When the first stage of an air mast is fully out, something must stop it and keep its lower guide, on the piston, well away from the upper one in the collar, because 100 N pushes sideways 4.8 m above that collar. The part rides on a 90 mm tube inside a 94 mm bore, stands on the piston's shoulder and meets the collar's lip, whose opening is 90.8 mm; shoulder and lip are 1,070 mm apart with the stage down, and at least 800 mm of travel must remain. Raised, the bore's 3 mm drain hole lies 11 mm above the shoulder and 20° round from the tube's keyway and must stay open, air pushes with up to 1.4 kN, it works wet and down to -15 °C, and 20 are needed a year.

The sleeve has a 2 mm gap to live in, so it is 1.5 mm acetal sheet, cut flat and formed hot round a mandrel. Acetal slides on the anodised bore without lubricant and doesn't rust.

Its length is 225 mm, 2.5 tube diameters. With the guides about 250 mm apart, the side push loads each with roughly 480 N m / 0.25 m = 1.9 kN. The stage still rises 845 mm.

The ring is open over 50°, centred on the keyway. The opening reaches 25° to each side, so the drain at 20° stays uncovered as long as the sleeve doesn't turn. The opening also lets the sleeve spring shut on the tube, and only that grip keeps it from turning. An inside only 0.06 mm under the tube would be too little: acetal outgrows the aluminium tube by that much when it warms by 8 °C. So the sleeve is formed to come off its mandrel with an inside of 86 mm, 4 mm under the tube, and 30 °C of warming take just 0.2 mm of that. The flat sheet is 247 mm long round the tube, so the opening is about 36° off the mandrel and 50° once the sleeve is on, which is how the program draws it.

About 1.07 mm of its end bears on the collar's lip, some 266 mm². Full air pressure gives 5 MPa there, which acetal carries.

The part in FreeCAD (millimetres):

```python
"""Stop sleeve 1."""

import FreeCAD as App
import Part
from FreeCAD import Vector

TUBE_DS = (100, 90, 80, 70, 60, 50)
KEY_ANGLE = 90
SLEEVE_LS, SLEEVE_T, SLEEVE_GAP = (225, 200, 175, 150, 130), 1.5, 50  # stop sleeves of 2.5 diameters, their gap in degrees


def sleeve_radius(k):
    """As it sits on its tube; it is formed to 86 inside, so that it springs shut."""
    return TUBE_DS[k] / 2 - 0.03


k = 1
inner = sleeve_radius(k)
outer = sleeve_radius(k) + SLEEVE_T
height = SLEEVE_LS[k - 1]
gap = SLEEVE_GAP
toward = KEY_ANGLE

band = Part.makeCylinder(outer, height, Vector(0, 0, 0), Vector(0, 0, 1), 360 - gap)
band = band.cut(Part.makeCylinder(inner, height))
band.rotate(Vector(0, 0, 0), Vector(0, 0, 1), toward + gap / 2)

result = band
Part.show(result)
```
